A hoist gearbox rides on its own output shaft. A short link with ball joints keeps it from turning, and this piece anchors the link's fixed end to the deck.

Requirements, with z = 0 on the deck's top:
- The deck is a 12 mm steel plate, part of a welded frame.
- The link's eye is 32 mm in diameter, its ball 16 mm wide with a 12.2 mm bore on a vertical axis. The ball's underside lies at z = 44.
- The link runs horizontally; its other end is 90 mm away.
- Force along the link: up to 4 kN, either way, at z = 52.
- The link must come off from above for service, using an M12 screw 35 mm long.
- 40 a year.

The link pushes sideways 52 mm above the deck, so the anchor is a short cantilever: 4,000 N × 52 mm = 208 N m at its foot. A solid 40 × 40 bar has a section modulus of 10,667 mm³, which gives about 20 MPa. Its top is also wider than the 32 mm eye.

I saw it from S235 square bar, 44 mm long, so that the ball rests directly on the end face. It is welded to the deck all round.

A blind M12 thread enters the top on the axis, 24 mm deep. The screw passes 16 mm of ball and has 19 mm left in the thread, about one and a half diameters, without reaching the bottom. Nothing needs access from under the deck.

The part in OpenSCAD (millimetres):

```openscad
// Torque boss.

$fn = 96;
eps = 0.01;

LIFT_RISE = 220;
Z_REDUCER_BELOW = 140;
TORQUE_BAR = [194, 40, 20];
TORQUE_LINK = [90, 32, 16];  // the link: centres, eye, width of the balls
TORQUE_BOSS = 40;

height = LIFT_RISE - Z_REDUCER_BELOW - TORQUE_BAR[2] - TORQUE_LINK[2];

module plate(length, width, thickness) {
    translate([-length / 2, -width / 2, 0])
        cube([length, width, thickness]);
}

difference() {
    plate(TORQUE_BOSS, TORQUE_BOSS, height);
    translate([0, 0, height - 24])
        cylinder(d = 12, h = 24 + eps);
}
```
